Design the outer half of a track wheel for a pool cleaning robot. The inner half is a hub that holds the bearings and drives the track; this half supports the outer part of the track's band and forms the outer shoulder that keeps its lugs in their groove.

Take the hub's three screw seats as zero and measure outward along the axle. The seats hold M5 threaded inserts on a 30 mm circle. The hub's outer ring ends at −2.5 mm and has a bore of 133 mm for centring. The lugs reach out to −4 mm and 6 mm inward of the band, whose inner face runs at 77.5 mm radius and whose outer edge is at +22.5 mm. The axle's screw head ends at −5.2 mm. Flexible track fins reach +39.5 mm, and the wheel must stay well inside them. Set down hard, a wheel takes 125 N. Expect sun, pool water and sand; 8,000 a year.

A dished shell does the job: the rim has to be wide for the track, while the middle has to come back to the screw seats. It is moulded in ASA with 3 mm walls in a simple two-plate tool.

The rim runs from −2.5 to +16.5 mm at 77.5 mm radius. Its inner edge is the shoulder for the lugs. It ends 23 mm inside the fin tips, so the fins touch a pool wall first. The flat middle lies 11 mm behind the rim.

A thin ring reaches 4 mm into the hub's 133 mm bore with about 0.4 mm of radial room, so the wheel is roughly centred before the screws go in. Their 5.5 mm holes leave only 0.25 mm round each screw, so the screws set its final place. Three bosses stand on the insert seats, with 3 mm of plastic under each screw head, and the heads sit in recesses. The rim has 0.6° of draft, too little for the track to notice.

The part in FreeCAD (millimetres):

```python
"""Wheel. The dished outer half of a wheel; its rim is one shoulder of the track's groove.
z runs outward along the axle from the robot's middle; the hub's screw seats, the brief's zero, lie at z = 180.5."""

import FreeCAD as App
import Part
from FreeCAD import Vector
from math import radians, sin, tan

WALL, DRAFT = 3, 0.6
CLEAR = {2.9: 3.2, 3.5: 3.9, 4: 4.5, 4.2: 4.6, 4.8: 5.3, 5: 5.5}
WHEEL_R = 77.5
GROOVE_OUT = 178
WHEEL_FACE, WHEEL_RIM, WHEEL_FLAT_R, WHEEL_RING_R, WHEEL_SEAT = 186, 197, 38, 55, 180.5
WHEEL_SCREW_R, WHEEL_SCREW_SEAT, SPIGOT_R = 15, 183.5, 66.5


def lean(height, draft=DRAFT):
    """How far a drafted face moves over this height."""
    return abs(height) * tan(radians(draft))


def figure(corners):
    """A face in the XZ plane through corners (x, z); a third number rounds that corner."""
    points = [Vector(c[0], 0, c[1]) for c in corners]
    edges, ends = [], []
    for i, corner in enumerate(corners):
        start = end = points[i]
        if len(corner) > 2:
            radius = corner[2]
            back = (points[i - 1] - points[i]).normalize()
            ahead = (points[(i + 1) % len(points)] - points[i]).normalize()
            half = back.getAngle(ahead) / 2
            start = points[i] + back * (radius / tan(half))
            end = points[i] + ahead * (radius / tan(half))
            middle = points[i] + (back + ahead).normalize() * (radius / sin(half) - radius)
            edges.append(Part.Arc(start, middle, end).toShape())
        ends.append((start, end))
    for (_, a), (b, _) in zip(ends, ends[1:] + ends[:1]):
        edges.append(Part.LineSegment(a, b).toShape())
    return Part.Face(Part.Wire(Part.sortEdges(edges)[0]))


def turned(corners):
    """A round solid from the corners (radius, z) of its half section."""
    return figure(corners).revolve(Vector(0, 0, 0), Vector(0, 0, 1), 360)


def post(diameter, z0, z1, at=(0, 0), draft=DRAFT):
    """A round post or core pin: this diameter at z0, narrowing toward z1."""
    return Part.makeCone(diameter / 2, diameter / 2 - lean(z1 - z0, draft), abs(z1 - z0),
                         Vector(at[0], at[1], z0), Vector(0, 0, z1 - z0))


def hole(diameter, z0, z1, at=(0, 0)):
    """A straight round solid: a short hole, a seat or a pin."""
    return Part.makeCylinder(diameter / 2, abs(z1 - z0), Vector(at[0], at[1], z0), Vector(0, 0, z1 - z0))


lip, ring = WHEEL_R - lean(WHEEL_RIM - GROOVE_OUT), WHEEL_FACE + 1.5
outside = [(0, WHEEL_FACE), (WHEEL_FLAT_R, WHEEL_FACE), (WHEEL_RING_R - 0.6, ring), (WHEEL_RING_R - 0.5, ring - 1), (WHEEL_RING_R + 0.5, ring - 1), (WHEEL_RING_R + 0.6, ring + 0.5)]
outside += [(WHEEL_R - 4, WHEEL_RIM, 3), (lip, WHEEL_RIM, 2), (WHEEL_R, GROOVE_OUT + 0.8), (WHEEL_R - 0.8, GROOVE_OUT)]
inside = [(WHEEL_R - WALL, GROOVE_OUT), (lip - WALL, WHEEL_RIM - WALL, 0.5), (WHEEL_RING_R + 1, ring - WALL), (WHEEL_FLAT_R, WHEEL_FACE - WALL), (0, WHEEL_FACE - WALL)]
pilot_r, pilot_end = SPIGOT_R - 0.2, GROOVE_OUT - 4

part = turned(outside + inside)
part = part.fuse(turned([(pilot_r - 1.9, ring + 3), (pilot_r - 1.7, pilot_end), (pilot_r - 0.7, pilot_end), (pilot_r - 0.2, pilot_end + 1), (pilot_r, ring + 3)]))  # pilots in the hub
part = part.cut(post(7, WHEEL_FACE, WHEEL_FACE - 0.4, draft=20))  # gate dimple
for angle in (0, 120, 240):
    at = App.Rotation(Vector(0, 0, 1), angle).multVec(Vector(WHEEL_SCREW_R, 0, 0))
    part = part.fuse(post(15, WHEEL_FACE - 1, WHEEL_SEAT, at))
    part = part.cut(post(10.6, WHEEL_FACE, WHEEL_SCREW_SEAT, at))
    part = part.cut(hole(CLEAR[5], WHEEL_SEAT, WHEEL_FACE, at))

result = part.removeSplitter()
Part.show(result)
```
